- Rear wall of a welded control column, with the doorway to its electrical gear.
- Datum: middle of the wall's lower edge on its outer face; x toward the hinges, z up.
- Side walls: inner faces at x ±146.3. The top sheet's underside is at z 908.8. A 3 mm floor butts on the inner face from z 0.
- Door: 270 x 850, centred at x 0, z 447, about 25 N.
- Hinges: two, welded on outside at x 140.5, about z 147 and 747.
- Locks: cams turn about x -100, z 197 and 697, reach 31 mm, and grip behind the wall.
- A rim of 1.2 sheet lines the doorway.
- A door switch's tab, 32 wide, is welded inside at x -95, and hangs into the doorway from above.
- The gear plate, 240 wide and 550 high, goes in through the doorway.
- Damp wiping; 200 a year.

The doorway sets this part. It must pass a 240 mm gear plate, yet leave a frame wide enough for hinges and locks.

- **Opening 244 x 824, corners 12.** Less the 1.2 rim each side, 241.6 stays clear, so the plate passes with 0.8 mm a side. The door overlaps the opening by 13 mm all round.
- **Side strips 24.3 wide.** The hinges are welded to one. On the other the lock cams reach 9 mm past the opening's edge and pull on the inner face.
- **Top strip about 50 high.** It gives the switch tab room to be welded.
- **304 sheet, 1.2 thick.** The door asks little of it: 25 N x 140 mm over hinges 600 apart pulls with about 6 N at each.

The wall is one flat laser-cut piece, 292.6 x 908.8, to fit between the side walls, and is brushed after welding. Only its foot, an outside corner, is broken, by 0.2.

The part in OpenSCAD (millimetres):

```openscad
// Column back.

$fn = 96;

SHEET_BREAK = 0.2;  // brushed off the cut edges that a hand meets, on sheets too large for the tumbler
STAND_Z1 = 550;
PAD_T = 8;
COLUMN_W = 295;
COLUMN_TOP = 1468;
COLUMN_T = 1.2;
COLUMN_Z0 = STAND_Z1 + PAD_T;
COLUMN_H = COLUMN_TOP - COLUMN_Z0;
COLUMN_IN = COLUMN_W - 2 * COLUMN_T;
DOOR_W = 270;
DOOR_H = 850;
DOOR_Z = 1005;
DOOR_LAP = 13;
OPENING = [DOOR_W - 2 * DOOR_LAP, DOOR_H - 2 * DOOR_LAP];
OPENING_R = 12;
edge = SHEET_BREAK;
eps = 0.01;

module rounded_rectangle(size, r) {
    offset(r = r)
        square([size[0] - 2 * r, size[1] - 2 * r], center = true);
}

module sheet() {
    rotate([90, 0, 0])
        linear_extrude(COLUMN_T)
            difference() {
                translate([-COLUMN_IN / 2, 0])
                    square([COLUMN_IN, COLUMN_H - COLUMN_T]);
                translate([0, DOOR_Z - COLUMN_Z0])
                    rounded_rectangle(OPENING, OPENING_R);
            }
}

module foot_chamfer() {
    translate([-COLUMN_IN / 2 - 1, 0, 0])
        rotate([90, 0, 90])
            linear_extrude(COLUMN_IN + 2)
                polygon([[-edge - eps, -eps], [eps, -eps], [eps, edge + eps]]);
}

difference() {
    sheet();
    if (edge > 0)  // only its foot is an outer corner of the column
        foot_chamfer();
}
```
